- Job: the free-end axle of a turning plate holder.
- Datum: the holder's end edge, on the rotation axis; outward is plus.
- Holder: 2.5 mm plate with its mid-plane on the axis. End notch 8.6 mm wide, 1.5 mm deep. Holes for M3 screws at -4.5 and -11 on the axis, and at -7.75, 5.5 mm to one side (toward the viewer's bottom, seen from the screw-head face with the axle pointing left). Screws reach 3.5 mm past the plate.
- Room on the far face: 20 mm inward before the plate nests begin.
- Bearing: acetal socket 6.2 mm across, from +4.5 to a floor at +8. The axle must tilt 4 degrees in it when the holder is lifted out.
- Loads: 9 N radial, up to 24.5 N axial, 70 rpm.
- Washed with the holder. 1,000 a year.

The axle is washed and runs in plastic, so it is stainless, in the free-cutting 303 grade. It is turned, then milled flat on one side.

The spindle is 5.9 mm across and 8 mm long, to reach the socket's floor. Its 0.3 mm of play lets it tilt for removal. Stress is low: 9 N at about 6 mm gives under 3 MPa in the round spindle.

The head is an 18 mm round, 14.5 mm long, cut flat 1.25 mm below the axis. The holder lies on that flat, which puts its mid-plane on the axis. What remains is 7.75 mm deep at the centre and 5.9 mm at the offset hole, more than the 3.5 mm the M3 screws need. The length takes in the hole at 11 mm and stays clear of the nests. A tongue 8 mm wide and 1.2 mm long lies in the holder's notch. The three holes are tapped right through.

CAD program (OpenSCAD, mm):

```openscad
// Idler stub.

$fn = 96;

CHAMFER = 0.5;
HOLDER_T = 2.5;
STUB_D = 5.9;
STUB_HEAD_D = 18;
STUB_HEAD_L = 14.5;
TONGUE_W = 8;
TONGUE_L = 1.2;
STUB_HOLES = [[4.5, 0], [11, 0], [7.75, -5.5]];
IDLER_STUB_L = 8;

side = -1;
eps = 0.01;

// A rod from z0 to z1, with its top rim chamfered.
module rod(d, z0, z1) {
    rotate_extrude()
        polygon([
            [0, z0],
            [d / 2, z0],
            [d / 2, z1 - CHAMFER],
            [d / 2 - CHAMFER, z1],
            [0, z1]
        ]);
}

module head() {
    difference() {
        rod(STUB_HEAD_D, -STUB_HEAD_L, 0);
        translate([-STUB_HEAD_D / 2 - eps, -HOLDER_T / 2, -STUB_HEAD_L - eps])
            cube([STUB_HEAD_D + 2 * eps, STUB_HEAD_D, STUB_HEAD_L + 2 * eps]);
    }
}

// a tongue that lies in the holder's notch
module tongue() {
    translate([-TONGUE_W / 2, -HOLDER_T / 2 - eps, -TONGUE_L])
        cube([TONGUE_W, HOLDER_T + eps, TONGUE_L]);
}

difference() {
    union() {
        head();
        rod(STUB_D, 0, IDLER_STUB_L);
        tongue();
    }
    for (p = STUB_HOLES)
        translate([side * p[1], 0, -p[0]])
            rotate([90, 0, 0])
                cylinder(r = 3 / 2, h = 2 * STUB_HEAD_D, center = true);
}
```
